On a telescoping boom the inner cover slides behind a slot in the outer cover. A raised strip on each flank of the inner cover is to fill the slot's height and most of the depth behind it. The slot is 54 mm high, open in front and closed at the rear. The strip's centre runs along the slot's middle and comes within 129 mm of the closed end when the boom is drawn in. From the inner cover's flat wall to the back of the outer one there are 16 mm at the slot's middle. It carries no load, but gloves and drapes brush past it. The yearly need is 40.

A plain pad does this job, bonded to the flat wall. It is 50 mm high, so 2 mm stay free above and below for the play of formed covers. At 208 mm long, its end stops 25 mm short of the slot's closed end when the boom is fully in. It stands out 12 mm and leaves about 4 mm behind the outer cover at mid-height, so the two never rub.

All edges of the outer face are rounded to 9 mm, and the corners to 14 mm in plan. A glove or drape then slides over the strip instead of catching.

I print it in PETG, flat on its glued face, which needs no support and comes out level for the adhesive. Filling and painting hide the layers and match it to the cover.

The part in OpenSCAD (millimetres):

```openscad
// Jib tongue.

$fn = 96;

FACE_T = 12;
JIB_TONGUE = [208, 50];
CORNER_R = 14;
RIM_R = 9;

// A round post with its top edge filleted.
module post(r, h, fillet_r) {
    steps = $fn / 4;
    rotate_extrude()
        polygon(concat(
            [[0, 0], [r, 0]],
            [for (i = [0:steps])
                let (a = 90 * i / steps)
                [r - fillet_r + fillet_r * cos(a), h - fillet_r + fillet_r * sin(a)]],
            [[0, h]]
        ));
}

module face_pad(size, r) {
    x = size[0] / 2 - r;
    y = size[1] / 2 - r;
    hull()
        for (px = [-x, x], py = [-y, y])
            translate([px, py, 0])
                post(r, FACE_T, RIM_R);
}

face_pad(JIB_TONGUE, CORNER_R);
```
